Circuit boards in a boat's damp equipment bay sit in a moulded plastic box, open at the top. It needs a cover that can be taken off for service. 300 a year.

Sizes are from the middle of the box.
- Box rim: 114 x 134 mm, with a rubber seal on it, 3 mm thick and 4.5 mm wide, following a 106 x 126 mm outline. The seal should be squeezed to 2 mm and pushes back with about 0.12 N/mm.
- Fixing: four M3 inserts at (±42, ±69.5), in bosses that stand 2 mm above the rim.
- Four other M3 screws at (±52, ±69.5) hold the box down. Their heads are 1.65 mm high, and a key must reach them with the cover on.
- Cable glands stick out of both short ends of the box at x = ±21, 15 mm below the rim. A spanner must reach them from above.

The bosses already set the squeeze, so the lid only has to stay flat between them. The long sides span 139 mm. With both seal runs pushing up, 0.24 N/mm in all, a 2 mm aluminium sheet 114 mm wide bows 5 x 0.24 x 139⁴ / (384 x 70,000 x 76) = 0.22 mm. About 0.8 mm of the 1 mm squeeze remains at the middle. A plastic sheet this thin would bow many times more.

The outline is the rim's rectangle with four ears that carry the screw holes. The ears end at x = 48, short of the box's own screws, so a key passes beside them. A straight edge would overlap the 5.7 mm heads of those screws by up to 0.35 mm, so a key could loosen them but they couldn't be drawn out with the cover on. The lid's edge therefore has a round notch of 7 mm diameter centred on each of them, which clears the head by 0.65 mm all round and still leaves the seal covered. It is cut from 5052-H32 sheet and tumbled. Indoors in the bay it needs no coating.

The part in FreeCAD (millimetres):

```python
"""Box lid. A key passes beside its ears to the screws that hold the box."""

import FreeCAD as App
import Part
from FreeCAD import Vector

SIDES = (1, -1)
CLEAR = {3: 3.4, 4: 4.5, 5: 5.5}  # clearance holes, ISO 273 medium
LID_T = 2
BOX_FLANGE = (114, 134)
BOX_EARS, LID_EAR_X = (36, 75), 48  # ears from this x and out to this y leave room for a spanner over the glands
BOX_PILLARS, BOX_SCREWS = ([(sx * x, sy * 69.5) for sx in SIDES for sy in SIDES] for x in (52, 42))
LID_NOTCH_D = 7  # the box's own screws, with 5.7 mm heads, are drawn out through these notches


def box_flange(ear_x, thickness):
    """The plate of the box's flange or lid, with four ears that reach out to ear_x."""
    inner, reach = BOX_EARS
    width, depth = BOX_FLANGE
    plate = Part.makeBox(width, depth, thickness, Vector(-width / 2, -depth / 2, 0))
    ears = [
        Part.makeBox(ear_x - inner, 2 * reach, thickness, Vector(x, -reach, 0))
        for x in (inner, -ear_x)
    ]
    plate = plate.multiFuse(ears).removeSplitter()
    corners = [e for e in plate.Edges if e.BoundBox.ZLength > thickness / 2]
    return plate.makeFillet(3.5, corners)


lid = box_flange(LID_EAR_X, LID_T)
notches = [Part.makeCylinder(LID_NOTCH_D / 2, LID_T + 2, Vector(x, y, -1)) for x, y in BOX_PILLARS]
holes = [Part.makeCylinder(CLEAR[3] / 2, LID_T + 2, Vector(x, y, -1)) for x, y in BOX_SCREWS]
lid = lid.cut(notches + holes)

result = lid
Part.show(result)
```
